At the far end of a linear axis one housing, 1,500 a year, holds the screw's floating bearing, a rubber stop and the roof's end. In mm, x from the centre, z from the bed, y outward from the plane where the carriage finally bottoms, below z 48: the base's seat is at z 11.5, 115 wide, y −17.5 (the rails' ends) to 7, its inner corners rounded 6.5, parted by a middle channel 61 wide and down to z 7, with M6 threads at x/y ±36.5/−9.5, ±48/−9.5 and ±48/1 and 6 mm dowels, 8 high, at ±39/−1. Over the seat the carriage stays above z 36. The bearing, 10 × 26 × 8, sits at y 18 to 26, z 36, on the end of the 16 mm screw, and must slide 0.2. The stop, 46 wide, z 11 to 34, stands at y 14.5 on two 6 mm stems (x ±6, z 17), swells, and pushes with 10.2 kN; a plate 56 wide follows it in. The roof lies at z 69.5, M4 at ±25/5. Up to y 8, z 48 to 61 stays free. End-cover bosses, 12 across, enter at x ±59.5, z 8 from y 7.

The stop's push, 10.2 kN about 11 mm above the seat, tries to tip the housing outward with 112 N m. So two toes, 15 mm thick, reach 17 mm forward under the carriage and give the screws leverage. At 5 kN a screw, well below full tightening, six M6 resist 5 × (4 × 16.5 + 2 × 6) = 390 N m about the base's end. The two dowel holes take the shear and centre the bearing.

Toes, pocket and roof ears all differ along the length, so I mill it from 6061 bar. The underside and the bearing's bore are cut in one set-up.

The pocket is 58 mm wide, which leaves 6 mm on each side for the stop to swell and 1 mm for the plate. Its back runs down past the base's end to z 8.5 and so supports the whole stop. The bearing's bore is 9.5 mm deep and leaves the ring 1 mm to slide inward.

The part in FreeCAD (millimetres):

```python
"""Support housing. Holds the floating bearing, the far bumper and the far end of the cover. Built from its inner face."""

import FreeCAD as App
import Part
from FreeCAD import Vector

stroke = 500
overtravel, bumper_room = 10, 9  # to each bumper; from there until the carriage bottoms on a housing
axis_z = 36
base_length = stroke + 215
end_gap = 0.5  # how far the base starts before the whole axis's zero; also the room ahead of the end cover's bosses
base_y1 = base_length - end_gap
home_y, carriage_length = 118.5, 140  # middle of the carriage
stop_reach = carriage_length / 2 + overtravel + bumper_room
far_stop_y = home_y + stroke + stop_reach
pilot_play, lead_in = 0.02, 0.3  # in the dowel holes; at bores
mill_r = 6.5
end_screws = [(side * x, z) for x, z in ((62.5, 39.5), (59.5, 8)) for side in (1, -1)]
base_top = 48
floor_z = 7
gutter_z = 12
skim = 0.5  # what is milled off a floor where a housing stands on it
nut_flange = 10
boss_y1 = 52.5
anvil_z = floor_z + 1.5
striker_thick = 5
screw_way_d = 18
cover_skirt_z = 61
cover_rib_z = 69.5
cover_screw_x, cover_screw_ys = 25, (20, base_y1 - 2)
ear_x = 19
housing_half = 20
pin_d = 6
pin_length = 16
pin_depth = 8
far_length = 26
far_bumper_y = home_y + stroke + overtravel + boss_y1 + nut_flange + striker_thick + far_length  # its foot
stems = [(side * 6, 17) for side in (1, -1)]
stem_d = 6
stem_depth = 5.5
support_y, support_thick, support_wall = far_stop_y, 26.5, 17
support_half, support_top_half = 36, 30  # of its body and its ears
support_z, support_foot, support_foot_half = gutter_z - skim, 15, 55.5  # it stands on both sides of the base's channel
support_foot_z = support_z + support_foot
toe_length, toe_chamfer = 17, 2.5  # the toes reach under the carriage, up to the rails
pocket_half, pocket_top, pocket_depth = 29, 38, far_bumper_y - support_y  # between the toes, for the bumper
chin_half = 24  # the pocket's back runs down behind the base's end
boss_way_d, boss_way_y = 14, base_y1 - end_gap - support_y  # room for the end cap's lower bosses
support_screws = [(side * x, support_y + y) for side in (1, -1) for x, y in ((36.5, -9.5), (48, -9.5), (48, 1))]
stop_pins = [(side * 39, support_y - 1) for side in (1, -1)]  # fitted: they centre the housing, and take the shear that friction doesn't
stop_hole_depth = pin_length - pin_depth + 1
support_chamfer, floating_d, gap_depth, ear_setback = 0.5, 26, 8, 0.5
METRIC = {3: (0.5, 3.4, 6), 4: (0.7, 4.5, 7.5), 5: (0.8, 5.5, 9.5), 6: (1, 6.6, 11)}
DOWN = Vector(0, 0, -1)
UP = Vector(0, 0, 1)
FORWARD = Vector(0, 1, 0)  # along the travel
BACKWARD = Vector(0, -1, 0)  # to the motor


def both_sides(half):
    """A whole outline from the corners of its right half."""
    return [*half, *[(-x, z) for x, z in reversed(half)]]


def edges_at(solid, x, z):
    """The two edges of a symmetric prism along the travel, at -x and x."""
    return [e for e in solid.Edges
            if abs(abs(e.CenterOfMass.x) - x) < 0.01 and abs(e.CenterOfMass.z - z) < 0.01]


def rounded_block(half_width, half_height, y0, y1, z):
    """A block from y0 to y1 around height z, with its edges along the travel rounded."""
    block = Part.makeBox(2 * half_width, y1 - y0, 2 * half_height, Vector(-half_width, y0, z - half_height))
    return block.makeFillet(mill_r, edges_at(block, half_width, z - half_height) + edges_at(block, half_width, z + half_height))


def hole(d, depth, mouth, direction):
    """A hole from its mouth along the direction."""
    return Part.makeCylinder(d / 2, depth, mouth, direction)


def bore(d, depth, mouth, direction):
    """A seat with a lead-in."""
    cone = Part.makeCone(d / 2 + lead_in, d / 2, lead_in, mouth, direction)
    return hole(d, depth, mouth, direction).fuse(cone)


def support_body():
    """The support housing's section as seen along the travel, from the toes' tips to its outer face."""
    chin_root = chin_half + support_z - anvil_z
    outline = both_sides([(chin_half, anvil_z), (chin_root, support_z), (support_foot_half, support_z), (support_foot_half, support_foot_z),
                          (support_half, support_foot_z), (support_half, base_top), (support_top_half, cover_rib_z)])
    points = [Vector(x, -toe_length, z) for x, z in outline]
    body = Part.Face(Part.makePolygon(points + points[:1])).extrude(Vector(0, toe_length + support_thick, 0))
    body = body.makeFillet(mill_r, edges_at(body, support_half, support_foot_z) + edges_at(body, chin_root, support_z))
    body = body.makeChamfer(support_chamfer, edges_at(body, support_foot_half, support_foot_z))
    return body.cut(rounded_block(ear_x, cover_rib_z - axis_z - housing_half, -toe_length - 1, support_thick + 1, cover_rib_z))


support = support_body()

# ahead of the stop face only the toes stay
cutters = [Part.makeBox(2 * support_foot_half, toe_length, cover_rib_z, Vector(-support_foot_half, -toe_length, support_foot_z))]

# their corners are bevelled, to clear those of the base's seat
for x in (support_foot_half, -support_foot_half):
    bevel = Part.makePolygon([Vector(x + dx, -toe_length + dy, 0) for dx, dy in
                              ((toe_chamfer, 0), (0, toe_chamfer), (-toe_chamfer, 0), (0, -toe_chamfer), (toe_chamfer, 0))])
    cutters.append(Part.Face(bevel).extrude(Vector(0, 0, support_foot_z)))

# the bumper stands on the back of this pocket, and swells in it
cutters.append(rounded_block(pocket_half, pocket_top, -toe_length, pocket_depth, 0))

for depth, top in ((gap_depth, cover_skirt_z), (ear_setback, cover_rib_z)):  # the side gap stays clear; the carriage bottoms below it
    cutters.append(Part.makeBox(2 * support_foot_half, depth, top - base_top, Vector(-support_foot_half, 0, base_top)))

# housing seat 6000, H7; the outer ring floats
bearing_mouth = Vector(0, support_thick, axis_z)
cutters.append(bore(floating_d, support_thick - support_wall, bearing_mouth, BACKWARD))
cutters.append(hole(screw_way_d, support_thick, bearing_mouth, BACKWARD))

for x, z in end_screws[2:]:
    cutters.append(hole(boss_way_d, support_thick - boss_way_y, Vector(x, support_thick, z), BACKWARD))
for x, z in stems:
    cutters.append(hole(stem_d, stem_depth, Vector(x, pocket_depth, z), FORWARD))
for x, y in support_screws:
    cutters.append(hole(METRIC[6][1], support_foot, Vector(x, y - support_y, support_foot_z), DOWN))
for x, y in stop_pins:
    cutters.append(bore(pin_d + pilot_play, stop_hole_depth, Vector(x, y - support_y, support_z), UP))
for x in (cover_screw_x, -cover_screw_x):
    cutters.append(hole(4, cover_rib_z - cover_skirt_z, Vector(x, cover_screw_ys[1] - support_y, cover_rib_z), DOWN))

for cutter in cutters:
    support = support.cut(cutter)

result = support.removeSplitter()
Part.show(result)
```
